The lower edge of our warehouse robot needs a guard that wraps each end, from one wheel arch round to the other. It takes trolley knocks and carries a glued rubber bumper. 400 a year.

Heights are from the floor, lengths from the robot's middle. The outer face follows the covers: sides at 310 mm, nose at 410 mm, an end arc of 520 mm radius over 28.5° each way, then 4 mm straight, a 40 mm radius corner, a facet at 36° to the side, and another 40 mm corner. The covers end at 63.5 mm and the base plate's underside is at 23 mm. The arches are round, 104 mm in radius about the axle, 75 mm up.

Fixings on each side are two M5 threads at 153 and 181 mm, height 49. On the end there is an M4 at 15° either way, height 57. The bumper covers heights 32 to 52, from 249 mm forward; its lead enters at 251 mm, height 57.

Paint would soon be scraped off here, so the guard is bare 304 stainless. It is 3 mm sheet, laser-cut flat with all its holes, then rolled to the end arc and bent at the corners. No tool is needed beyond the shop's rolls and brake.

It is 40 mm high, from 23 to 63 mm. That covers the base plate's edge without hanging lower, and leaves 0.5 mm under the covers. The ends are cut to a 105 mm radius, which gives a 1 mm seam round the arches.

Four 6.6 mm holes take the side screws, with room to shift the guard until the seams look even. Two 5.5 mm holes on the end take the M4 screws just above the bumper, so a knock there goes into the frame and not only into the sides. A 5 mm hole each side passes the bumper's lead.

The shape is symmetrical, so the same part fits front and rear.

The model, in FreeCAD:

```python
"""Skirt. Wraps one end, from arch to arch."""

import math

import FreeCAD as App
import Part
from FreeCAD import Vector

HALF_L, HALF_W, CLEARANCE = 410, 310, 23
END_R, END_ANGLE, LAND = 520, 28.5, 4
END_X = HALF_L - END_R
FACET_ANGLE, CORNER_R = 36, 40
SKIRT_T, SKIRT_TOP = 3, 63
BUMPER_LEAD_X, BUMPER_LEAD_Z, BUMPER_LEAD_D = 251, 57, 5
BRACKET_X = 167
SIDE_SCREW_PITCH = 28
SKIRT_SCREW_Z = 49
STAY_ANGLE, STAY_SCREW_Z = 15, 57
WALL = 3
SEAM = 1
WHEEL_D = 150
AXLE_Z = WHEEL_D / 2
ARCH_R = 104
CLEAR = {3: 3.4, 4: 4.5, 5: 5.5, 6: 6.6, 8: 9}


def sin(degrees):
    return math.sin(math.radians(degrees))


def cos(degrees):
    return math.cos(math.radians(degrees))


SIDES = (-1, 1)  # left, right


def quarter(inset=0):
    """A quarter of the plan, from the nose round to the side: the land, the first corner, the facet, the second corner and the side."""
    def way(angle):
        return Vector(cos(angle), sin(angle), 0)
    hub, r = Vector(END_X, 0, 0), CORNER_R - inset
    first = hub + way(END_ANGLE) * (END_R - CORNER_R) + way(END_ANGLE + 90) * LAND
    second = first + way(180 - FACET_ANGLE) * ((HALF_W - CORNER_R - first.y) / sin(FACET_ANGLE))
    a = hub + way(END_ANGLE) * (END_R - inset)
    b, c = first + way(END_ANGLE) * r, first + way(90 - FACET_ANGLE) * r
    d, e = second + way(90 - FACET_ANGLE) * r, second + way(90) * r
    return [
        Part.LineSegment(a, b).toShape(),
        Part.Arc(b, first + way((END_ANGLE + 90 - FACET_ANGLE) / 2) * r, c).toShape(),
        Part.LineSegment(c, d).toShape(),
        Part.Arc(d, second + way(90 - FACET_ANGLE / 2) * r, e).toShape(),
        Part.LineSegment(e, Vector(0, e.y, 0)).toShape(),
    ]


def plan(inset=0):
    """The rear half of the plan, closed across the middle."""
    left = quarter(inset)
    right = [edge.mirror(Vector(0, 0, 0), Vector(0, 1, 0)) for edge in reversed(left)]
    r, y = END_R - inset, HALF_W - inset
    start = Vector(END_X + r * cos(END_ANGLE), r * sin(END_ANGLE), 0)
    end = Part.Arc(Vector(start.x, -start.y, 0), Vector(END_X + r, 0, 0), start).toShape()
    middle = Part.LineSegment(Vector(0, y, 0), Vector(0, -y, 0)).toShape()
    return Part.Face(Part.Wire(left + [middle] + right + [end]))


def on_end(angle, radius, z):
    """A point on the rear end, and the way outward there."""
    return Vector(END_X + radius * cos(angle), radius * sin(angle), z), Vector(cos(angle), sin(angle), 0)


def side_screws(end, z):
    """Where the screws pass through a side wall; end: -1 front, 1 rear."""
    return [Vector(end * (BRACKET_X + k * SIDE_SCREW_PITCH / 2), side * HALF_W, z) for side in SIDES for k in (-1, 1)]


def drill(radius, length, centre, axis=Vector(0, 1, 0)):
    """A cylinder with its middle at centre."""
    return Part.makeCylinder(radius, length, centre - axis * (length / 2), axis)


height = Vector(0, 0, SKIRT_TOP - CLEARANCE)
skirt = plan().extrude(height).cut(plan(SKIRT_T).extrude(height))
skirt.translate(Vector(0, 0, CLEARANCE))

cuts = [drill(ARCH_R + SEAM, 3 * HALF_W, Vector(0, 0, AXLE_Z))]
cuts += [drill(CLEAR[6] / 2, 4 * WALL, point) for point in side_screws(1, SKIRT_SCREW_Z)]
cuts.append(drill(BUMPER_LEAD_D / 2, 3 * HALF_W, Vector(BUMPER_LEAD_X, 0, BUMPER_LEAD_Z)))
cuts += [drill(CLEAR[5] / 2, 4 * WALL, *on_end(side * STAY_ANGLE, END_R, STAY_SCREW_Z)) for side in SIDES]
for tool in cuts:
    skirt = skirt.cut(tool)

result = skirt
Part.show(result)
```
